Each leg of a motion platform stands on a yoke that turns about a vertical axis, and this part joins the yoke to its bearings. With z = 0 at the bearing housing's mounting face and z upward, two taper roller bearings of 35 mm bore have their outer faces at z = 7 and z = −68. An M35 × 1.5 lock nut, 8 high, preloads them from below, and there is free room down to z = −84. A shaft seal runs on a 42 mm diameter from z = 7 to 14, and the fixed housing ends at z = 14.5. The yoke's foot sits at z = 28; it has a 20 mm centring bore, 5 deep, and four holes for M8 screws on a 58 mm circle. The leg pushes with up to 7.1 kN at z = 129, as low as 18° above level. Indoor use; 36 a year.

Bending settles the material. The level part of the thrust is 7.1 × cos 18° = 6.8 kN, and it acts 122 mm above the top of the journal. That is about 825 N m, or 196 MPa in a 35 mm shaft. I use 42CrMo4 hardened and tempered to 38 HRC, which leaves a wide margin for the stress peak at the shoulder.

The part is turned from both ends and its journal is ground after hardening. A 1 mm fillet at the root of the shoulder is as large as the bearing's corner lets in. The thread ends in a 3 mm relief within the inner bearing's bore, where the bending has run out.

The head is 74 mm across and 12 mm thick, tapped right through for the four M8 screws. It starts at z = 16, 1.5 mm clear of the housing. A 4 mm high pilot of 19.96 mm centres the foot, so the screws only clamp.

CAD program (build123d, mm):

```python
"""Yoke spindle."""

import math
from collections import namedtuple
from build123d import *

LEAD_IN = 0.5
RELIEF = 3


def on_circle(d, count, first=45):
    return [(d / 2 * math.cos(math.radians(first + 360 * k / count)), d / 2 * math.sin(math.radians(first + 360 * k / count))) for k in range(count)]


Swivel = namedtuple("Swivel", "bore od w cup root neck seal body flange pcd waist inner nut_d nut_h head")
LOWER = Swivel(bore=35, od=62, w=18, cup=14, root=1, neck=42, seal=65, body=74, flange=110, pcd=94, waist=56, inner=-68, nut_d=52, nut_h=8, head=74)  # 32007 and KM7
BEARING_TOP = 7
HEAD_Z = 16
FOOT_Z = 28
PILOT_D = 20
PILOT_H = 4
SPINDLE_SCREWS = on_circle(58, 4)
HIGH = (Align.CENTER, Align.CENTER, Align.MAX)


def outline(corners, plane=Plane.XY):
    """A face through corners (u, v) or (u, v, radius)."""
    face = Face(Wire.make_polygon([c[:2] for c in corners]))
    for u, v, r in (c for c in corners if len(c) > 2 and c[2]):
        face = face.fillet_2d(r, [min(face.vertices(), key=lambda p: math.hypot(p.X - u, p.Y - v))])
    return plane.location * (face if face.normal_at().Z > 0 else -face)


def half_section(outside, inside=None):
    """The face that a turned piece is revolved from: (diameter, z) upward, outside and inside."""
    inside = inside or [(0, outside[0][1]), (0, outside[-1][1])]
    return outline([(d / 2, z) for d, z in [*outside, *inside[::-1]]], Plane.XZ)


def ring_section(outer, inner, z0, z1):
    return half_section([(outer, z0), (outer, z1)], [(inner, z0), (inner, z1)])


def rounds(points, d, depth, plane=Plane.XY, mode=Mode.SUBTRACT):
    """Round holes (or bosses) at points of a plane, going depth into it."""
    with Locations(*[plane.location * Pos(*p) for p in points]):
        Cylinder(d / 2, depth, align=HIGH, mode=mode)


def top(z):
    return Plane.XY.offset(z)


def spindle_end(swivel):
    return swivel.inner - swivel.nut_h - 2


def journal(swivel):
    """Thread, journal, the neck that the seal runs on, and the underside of the head."""
    end, bore, neck = spindle_end(swivel), swivel.bore, swivel.neck
    return [(bore - 2.4, end), (bore, end + 1.2), (bore, BEARING_TOP), (neck - 1, BEARING_TOP), (neck, BEARING_TOP + 1), (neck, HEAD_Z), (swivel.head - 1, HEAD_Z), (swivel.head, HEAD_Z + LEAD_IN)]


def journal_relief(swivel):
    """Diameter, from, to."""
    return swivel.bore - 2.3, swivel.inner + 1, swivel.inner + 1 + RELIEF


SPINDLE_TOP = [(LOWER.head, FOOT_Z - LEAD_IN), (LOWER.head - 1, FOOT_Z), (PILOT_D - 0.04, FOOT_Z), (PILOT_D - 0.04, FOOT_Z + PILOT_H - LEAD_IN), (PILOT_D - 1.04, FOOT_Z + PILOT_H)]


def groove(d, z0, z1, outer=100):
    revolve(ring_section(outer, d, z0, z1), Axis.Z, mode=Mode.SUBTRACT)


def pin_root(pin, z=0):
    return pin.edges().filter_by(GeomType.CIRCLE).filter_by_position(Axis.Z, z - 0.01, z + 0.01).sort_by(SortBy.RADIUS)[0]


with BuildPart() as spindle:
    revolve(half_section(journal(LOWER) + SPINDLE_TOP), Axis.Z)
    fillet(pin_root(spindle, BEARING_TOP), LOWER.root)
    groove(*journal_relief(LOWER))
    rounds(SPINDLE_SCREWS, 8, FOOT_Z - HEAD_Z, top(FOOT_Z))

result = spindle.part
```
